Close the far end of a gantry's hollow beam against spray, and let two cables in.

- Beam: square steel tube, 200 mm outside, 8 mm wall, outer corners rounded to 15 mm.
- Datum is the tube's centre, x along the machine and z up.
- Two 6 mm cables enter through M16x1.5 glands at x -66, z 10 and at x -38, z 45. The glands are 19 mm across flats.
- The machine's earth wires end here on an M5 screw at x -70, z -55. They need a sound metal path to the beam.
- Load: only the pull of the cables, under 50 N.
- Once the beam is closed, its inside near the cap is reached only through a 50 mm hole in the underside, 185 mm from this end, so nothing there may need a spanner.
- Three a year.

Since nobody can hold a nut inside the beam, all three fittings screw into the plate itself. That sets its thickness: 5 mm gives an M16x1.5 gland just over three turns and the M5 earth screw six. The cables' pull is negligible beside that.

The cap is laser-cut from S235, the same steel as the tube, and welded on. The weld keeps spray out and is also the earth path, so no gasket or strap is needed. The thread for the earth screw must stay free of paint.

The outline repeats the tube's 200 mm square with 15 mm corners, so nothing stands out past the beam. The two gland holes are 45 mm apart, which leaves room for a spanner on a 19 mm hexagon.

CAD program (FreeCAD, mm):

```python
"""Far beam cap. The origin is the tube's centre at its end face; x is the brief's x, y points down (the brief's -z), and z points out of the beam."""

import FreeCAD as App
import Part
from FreeCAD import Vector

GLAND_M = 16
BEAM_W = 200
BEAM_R = 15
BEAM_CAP_T = 5
CAP_WAYS, CAP_BOND = [(-66, 10), (-38, 45)], (-70, -55)  # glands and earth screw in the far cap


def square(w, r, z0, z1):
    box = Part.makeBox(w, w, z1 - z0, Vector(-w / 2, -w / 2, z0))
    corners = [e for e in box.Edges if e.BoundBox.XLength < 0.01 and e.BoundBox.YLength < 0.01]
    return box.makeFillet(r, corners)


def drill(shape, places, d, depth):
    holes = [Part.makeCylinder(d / 2, depth, Vector(*p), Vector(0, 0, -1)) for p in places]
    return shape.cut(holes)


cap = square(BEAM_W, BEAM_R, 0, BEAM_CAP_T)
cap = drill(cap, [(x, -z, BEAM_CAP_T) for x, z in CAP_WAYS], GLAND_M, BEAM_CAP_T)
cap = drill(cap, [(CAP_BOND[0], -CAP_BOND[1], BEAM_CAP_T)], 5, BEAM_CAP_T)

result = cap
Part.show(result)
```
